- Backbone of a robot gripper that holds a car's body-side panel.
- Datum: centre of the robot's tool face. z points away from the robot, y along the backbone, in mm.
- Below: an aluminium adapter disc, 200 across, whose top is at z = 20.
- Above, resting at z = 80: four aluminium cross tubes, 40 square, at y = 66, 146, 396 and 476.
- Two guards stand on the same upper side, each held by M8 screws at two points: y = -153 and -135, and y = 177 and 195.
- A valve block, 120 x 56, sits on the flank at x = -20, its middle at y = 280. Two M6 screws hold it, at y = 235 and 325, z = 50.
- Load: a 40 kg panel, its centre up to 250 to the side, moved briskly.
- Every kilogram here is carried by the whole arm.
- Weld spatter; 600 a year.

The panel hangs to one side, so the backbone is twisted as well as bent. A closed tube resists both at little weight.

- I take 6061-T6 box section, 60 high to fill the space between disc and cross tubes, 40 wide, with 4 mm walls. The panel's twist of 98 N m gives 98,000 / (2 x 2,016 x 4) = 6 MPa in shear.
- It is sawn to 675 mm, from y = -170 to 505, just past the last guard screw and the last cross tube.
- Disc and cross tubes are aluminium too, so they are welded to it, and the frame needs no brackets.
- Guards and valve block are screwed on, since they get damaged. Their screws bear on the inside of the near wall, and larger holes in the far wall let screw and key in. The tube isn't squeezed, and the screws stay short.
- It is painted with the finished frame.

The model, in OpenSCAD:

```openscad
/* Gripper spine. */

$fn = 96;
eps = 0.01;

// Hole diameters by screw size
CLEAR = [[6, 6.6], [8, 9]];
SPOT = [[6, 11], [8, 15]];

ADAPTER_T = 20;
SPINE_W = 40;
SPINE_H = 60;
SPINE_FROM = -170;
SPINE_TO = 505;
FRAME_WALL = 4;
FRAME_TOP = ADAPTER_T + SPINE_H;
STATION_PITCH = 330;
STATIONS = [0, STATION_PITCH];
GUARD_FOOT_AT = -110;
GUARD_SCREWS = [25, 43];
VALVE_AT = [-SPINE_W / 2, 280, ADAPTER_T + SPINE_H / 2];
VALVE_SCREWS = [-45, 45];

module rounded(w, h, radius) {
    offset(r = radius)
        square([w - 2 * radius, h - 2 * radius], center = true);
}

// Holes for screws that bear inside a box section, and in the far wall those for the driver.
// The origin lies on the face that is clamped, z inward.
module through_tube(height, size = 6) {
    translate([0, 0, -eps])
        cylinder(d = lookup(size, CLEAR), h = FRAME_WALL + 2 * eps);
    translate([0, 0, height - FRAME_WALL - 1])
        cylinder(d = lookup(size, SPOT), h = FRAME_WALL + 1 + eps);
}

module box_tube(w, h, wall, length) {
    difference() {
        linear_extrude(length)
            rounded(w, h, 2 * wall);
        translate([0, 0, -eps])
            linear_extrude(length + 2 * eps)
                rounded(w - 2 * wall, h - 2 * wall, wall);
    }
}

module spine() {
    difference() {
        translate([0, SPINE_FROM, ADAPTER_T + SPINE_H / 2])
            rotate([-90, 0, 0])
                box_tube(SPINE_W, SPINE_H, FRAME_WALL, SPINE_TO - SPINE_FROM);

        for (station = STATIONS, screw = GUARD_SCREWS)
            translate([0, station + GUARD_FOOT_AT - screw, FRAME_TOP])
                rotate([180, 0, 0])
                    through_tube(SPINE_H, 8);

        for (screw = VALVE_SCREWS)
            translate(VALVE_AT + [0, screw, 0])
                rotate([0, 90, 0])
                    through_tube(SPINE_W);
    }
}

spine();
```
